- Turns the arm of a belt tensioner and, by pushing along the pivot, also loads its friction damper.
- Datum: the fixed seat's floor, and the pivot axis. The arm's seat faces it at 50 mm.
- Room: between diameters of 41 and 58 mm.
- Abutments for the ends stand 3 mm either side of one radial line when the arm is released. Cast ribs will follow the slope of the end turns. A quarter turn from each end, a curved cast backrest will bear on the coil's outside and take the sideways push.
- The arm swings 40 degrees from there, clockwise seen from its own side, and pushes its end of the spring ahead of it.
- Torque: at least 15 N m released, 20 to 25 at mid travel, at most 32 fully back.
- Axial push: 500 to 650 N.
- Constant small swings about mid travel, 4,000 hours, -40 to 120 °C, some damp.
- One per tensioner, 60,000 a year.

One round-wire coil can give both torque and push if it is twisted and squeezed. I use spring steel wire of 6.5 mm, six turns at a 50 mm mean diameter, which fits the room at 43.5 to 56.5 mm.

The rate is 206,000 x 6.5⁴/(64 x 50 x 6) N mm per radian, or 0.33 N m a degree. Wound 48 degrees when fitted, it gives 16, 23 and 29 N m over the travel. Bending stress reaches about 1,210 MPa and the squeeze adds shear, so the wire is tempered, then peened and preset after coiling. Fatigue life is to be tested.

The shape is the fitted one, 50 mm long with a pitch of 7.25 mm. The coil must be made 74 mm long: at 24 N/mm the squeeze then gives about 580 N. It must also be made with 48 degrees more turn than drawn, which is 6.13 turns at a mean diameter of about 49 mm, or it gives no torque when the arm is released.

Each end runs out in a 3 mm straight leg that butts on its abutment, so no hooks are bent. The coil is right-handed and opens as the arm goes back. Zinc flake protects it.

The part in CadQuery (millimetres):

```python
"""Spring. Both ends butt against cast abutments, so winding the arm back opens the coil.
z runs along the pivot toward the arm, from the wire's centre at the fixed end, 3.25 mm above the fixed seat's floor.
FLOOR_TOP and CAP_ROOF only give the distance between the seats."""

import cadquery as cq

FLOOR_TOP = 9
CAP_ROOF = 59
WIRE = 6.5
COIL_R = 25
TURNS = 6
LEG = 3
FITTED_LENGTH = CAP_ROOF - FLOOR_TOP
PITCH = (FITTED_LENGTH - WIRE) / TURNS

helix = cq.Wire.makeHelix(PITCH, TURNS * PITCH, COIL_R)
coil = (
    cq.Workplane("XZ")
    .moveTo(COIL_R, 0)
    .circle(WIRE / 2)
    .sweep(helix, isFrenet=True)
)

# straight legs run on from both ends of the wire
spring = coil.faces("<Z").wires().toPending().extrude(LEG)
spring = spring.faces(">Z").wires().toPending().extrude(-LEG)

result = spring
```
